Design the sliding collar that locks and frees a telescoping handle. It rides on the nose of a tube; all stations run back from the tube's front end.

- Nose: 14 mm diameter to 15.9 mm, then 15 mm to 22.6, then 17 mm.
- Snap ring: 1.2 mm wire centred at 1.7 mm, 15.2 mm outside.
- Lock ball, 3 mm, at 9.5 mm on top. Locked, its crown is 7.05 mm from the axis; freed, it must rise to 8.45.
- Guide ball, 3 mm, at 12.3 mm underneath. Its crown stays at 7.05 mm always.
- Return spring: 17.6 mm outside, seated on the step at 22.6 mm, 9.9 mm long when locked, where it pushes with 12 N. Its rate is 2.2 N/mm.

Another part comes within 0.5 mm of the tube's end. Wet or oily fingers draw the collar back with at most 30 N. Quantity: 50,000 a year.

One land has to do two jobs: free the lock ball, yet never uncover the guide ball 2.8 mm behind it. A land of 14.2 mm bore, lying from 8.6 to 12.7 mm, covers both. Moved back 3.2 mm it lies from 11.8 to 15.9, still over the guide ball but clear of the lock ball. There it meets the tube's shoulder, which stops it.

Ahead of the land a 45 degree cone opens to 18 mm. On the way home it drives the ball down, whichever way up the tool is. A front lip stops on the snap ring. The spring reaches 12 + 3.2 × 2.2 = 19 N.

All steps are round, so I turn the collar from free-cutting steel 11SMnPb30 and case harden it against the balls. It is 23 mm long and 23.5 across, with a 10 mm band of diamond knurl to 24.4 for wet fingers. Chrome plating keeps off rust. A small conical mark sits near the front.

The part in CadQuery (millimetres):

```python
"""Collar, locked. X runs forward along the tube's axis, with the tube's front end at X = 152; the lock ball is on the +Z side."""

from math import radians, tan
import cadquery as cq

TUBE_END = 152
NOSE_X = 136.1
RING_X = 150.3
RING_WIRE = 1.2
COLLAR_D, COLLAR_REAR, COLLAR_TRAVEL = 23.5, 129, 3.2
KNURL_X, KNURL_END, KNURL_D, KNURL_TEETH, KNURL_ROWS, KNURL_POINT = 131.5, 141.5, 24.4, 48, 12, 1
COLLAR_BORE, LAND_D, LAND_END, LIP_X = 18, 14.2, 143.4, 148
CONE_END = LAND_END + (COLLAR_BORE - LAND_D) / 2  # a 45 degree cone drives the lock ball into its dimple
LAND_X, LIP_END = NOSE_X + COLLAR_TRAVEL, RING_X - RING_WIRE / 2
MARK_X, MARK_ANGLE, MARK_D = 147, 40, 2.4

COLLAR_PROFILE = [(COLLAR_REAR, COLLAR_BORE / 2), (COLLAR_REAR, COLLAR_D / 2), (TUBE_END, COLLAR_D / 2), (TUBE_END, COLLAR_BORE / 2 - 1),
                  (LIP_END, COLLAR_BORE / 2 - 1), (LIP_END, LAND_D / 2), (LIP_X, LAND_D / 2), (LIP_X, COLLAR_BORE / 2), (CONE_END, COLLAR_BORE / 2),
                  (LAND_END, LAND_D / 2), (LAND_X, LAND_D / 2), (LAND_X, COLLAR_BORE / 2)]

outer_edge = cq.selectors.RadiusNthSelector(-1)
collar = cq.Workplane("XY").polyline(COLLAR_PROFILE).close().revolve(360, (0, 0, 0), (1, 0, 0))
collar = collar.faces("<X").edges(outer_edge).fillet(1.5)
collar = collar.faces(">X").edges(outer_edge).fillet(2)

# Diamond knurl
step, middle = (KNURL_END - KNURL_X) / (KNURL_ROWS + 1), [KNURL_POINT / 2] * 4
point = cq.Solid.makeWedge(
    KNURL_POINT, (KNURL_D - COLLAR_D) / 2 + 0.05, KNURL_POINT, *middle,
    pnt=cq.Vector(-KNURL_POINT / 2, 0, -KNURL_POINT / 2),
).moved(cq.Location((0, COLLAR_D / 2 - 0.05, 0), (0, 1, 0), 45))
knurl = [
    point.moved(cq.Location((KNURL_X + (row + 1) * step, 0, 0), (1, 0, 0), (k + row / 2) * 360 / KNURL_TEETH))
    for row in range(KNURL_ROWS)
    for k in range(KNURL_TEETH)
]
collar = collar.union(cq.Workplane("XY").newObject(knurl))

mark = cq.Workplane(
    obj=cq.Solid.makeCone(
        MARK_D / 2, 0, MARK_D / 2 * tan(radians(31)),
        pnt=cq.Vector(MARK_X, 0, COLLAR_D / 2), dir=cq.Vector(0, 0, -1),
    )
).rotate((0, 0, 0), (1, 0, 0), MARK_ANGLE)
collar = collar.cut(mark)

result = collar
```
